Twelve of these line the slots of each servo motor's stator and keep 230 V windings off the steel, which makes 24,000 a year. A slot is 50 mm long and lies between two 6 mm teeth at 30° pitch, from 23.5 to 32.5 mm off the stator's axis along the teeth, with corners of 0.7 mm radius and a 2 mm mouth toward the bore; at each end it continues through a 3 mm insulator of the same outline. It must take two coil sides of 75 turns of 0.5 mm wire, pulled in past the liner by a needle, and then a flat wedge 6.2 mm wide and 0.5 mm thick that closes the mouth from inside, all at up to 120 °C.

Wire and insulation share one small slot, so the insulation has to be thin sheet. PET film faced with aramid, 0.25 mm thick in all and of class F, withstands the voltage and the stated heat, and leaves the space to copper. It is cut on a steel-rule die and folded hot, which suits the number and makes the folds stay.

The section follows the slot wall all round, with 0.7 mm outer radii that seat in the corners. Both edges turn in under the tooth tips and end at the mouth. There they cover the steel where the needle passes, and the wedge later slides in behind them, so no bare iron faces the coil.

At 56 mm the liner is 3 mm longer than the stack at either end. It ends flush with the insulators, and any path from wire to iron along the joint is at least 2.8 mm long.

CAD program (CadQuery, mm):

```python
"""Slot liner."""

from math import cos, radians, sin, tan
import cadquery as cq

SLOTS = 12
STACK_L = 50
TOOTH_W, SHOE_AT, YOKE_AT, SLOT_MOUTH, SLOT_R = 6, 23.5, 32.5, 2, 0.7
LINER_T = 0.25
CAP_T = 3
WINDING_L = STACK_L + 2 * CAP_T


def turned(point, angle):
    """A point turned about the origin; a corner radius behind it is kept."""
    x, y, *radius = point
    c, s = cos(radians(angle)), sin(radians(angle))
    return (x * c - y * s, x * s + y * c, *radius)


def lean(height, angle):
    """How far a line at that angle rises over a length."""
    return height * tan(radians(angle))


HALF_SLOT = 180 / SLOTS


def prism(corners, height):
    """An extruded polygon; a corner given as (x, y, radius) is rounded."""
    body = cq.Workplane("XY").polyline([corner[:2] for corner in corners]).close().extrude(height)
    for x, y, *radius in corners:
        if radius:
            body = body.edges(cq.selectors.NearestToPointSelector((x, y, height / 2))).fillet(radius[0])
    return body


def slot_side(inset, radius):
    """Two corners of a slot that lies along x, moved in by inset: under the shoe and at the yoke."""
    flank = TOOTH_W / 2 + inset
    return [turned(p, -HALF_SLOT) for p in ((SHOE_AT + inset, flank, radius), (YOKE_AT - inset, flank, radius))]


def slot_wall(start, inset=0):
    """From start round the slot to its mirror image."""
    radius = SLOT_R - inset
    half = start + slot_side(inset, radius)
    bottom = ((YOKE_AT - inset) / cos(radians(HALF_SLOT)), 0, radius)
    return half + [bottom] + [(x, -y, *r) for x, y, *r in reversed(half)]


def liner_wall(inset):
    """From the tip of one shoe round the slot to the tip of the next."""
    tip = lean(SHOE_AT, HALF_SLOT) - SLOT_MOUTH / 2 / cos(radians(HALF_SLOT))
    return slot_wall([turned((SHOE_AT + inset, tip), -HALF_SLOT)], inset)


liner = prism(liner_wall(0) + liner_wall(LINER_T)[::-1], WINDING_L)

result = liner
```
